Between every two rollers of a crossed roller bearing something must keep the steel from rubbing on steel. The rollers are 3 mm in diameter and 2.8 mm long, and each lies at right angles to the next in a square track about 3 mm wide. The same piece must serve two bearings, one with 28 rollers on a 35.9 mm circle and one with 40 on 51 mm, and in both the axes of neighbouring rollers pass 3.99 mm apart at their closest. It runs in grease and carries only the push of one roller on the next. A pair of reducers takes 68, which makes 136,000 a year.

At 136,000 a year a mould pays, and PA6 slides well on greased steel. The piece is a small square block, 2.4 mm a side and 1.8 mm long. In the middle of the 3 mm track it would have 0.3 mm of room to each wall. But the rollers' axes pass closest inside the pitch circle, by 0.33 mm in the smaller bearing and 0.23 mm in the larger, and there the block sits. That leaves about 0.02 mm to the inner ring's walls in the smaller bearing and 0.1 mm in the larger. It still seats on the rollers and not on the raceway, but its sides must not come out of the mould over 2.4 mm.

Each end has a saddle of 3.1 mm diameter for a 3 mm roller. The two saddles lie at right angles, as the rollers do, and this keeps the block from turning over. The web between them is 0.98 mm at its thinnest. With a 3 mm roller that makes 3.98 mm, just under the 3.99 mm between axes, so one size leaves about 0.4 mm of slack in either row.

Both saddles open toward the ends, so the mould parts through the web without slides. The corners are rounded by 0.3 mm.

The model, in build123d:

```python
"""Spacer. Square like the raceway, with room in it to seat fully on both rollers, and a saddle for each"""

from build123d import *

SPACER_SIDE, SPACER_CORNER, SPACER_LENGTH, SADDLE_D = 2.4, 0.3, 1.8, 3.1
SPACER_WEB = 0.98  # leaves 0.4 of slack in each row, pushed together; the spacers are sorted by it

with BuildPart() as spacer:
    with BuildSketch():
        RectangleRounded(SPACER_SIDE, SPACER_SIDE, SPACER_CORNER)
    extrude(amount=SPACER_LENGTH / 2, both=True)
    for side, way in ((1, (0, 90, 0)), (-1, (90, 0, 0))):
        with Locations((0, 0, side * (SPACER_WEB + SADDLE_D) / 2)):
            Cylinder(SADDLE_D / 2, 2 * SPACER_SIDE, rotation=way, mode=Mode.SUBTRACT)

result = spacer.part
```
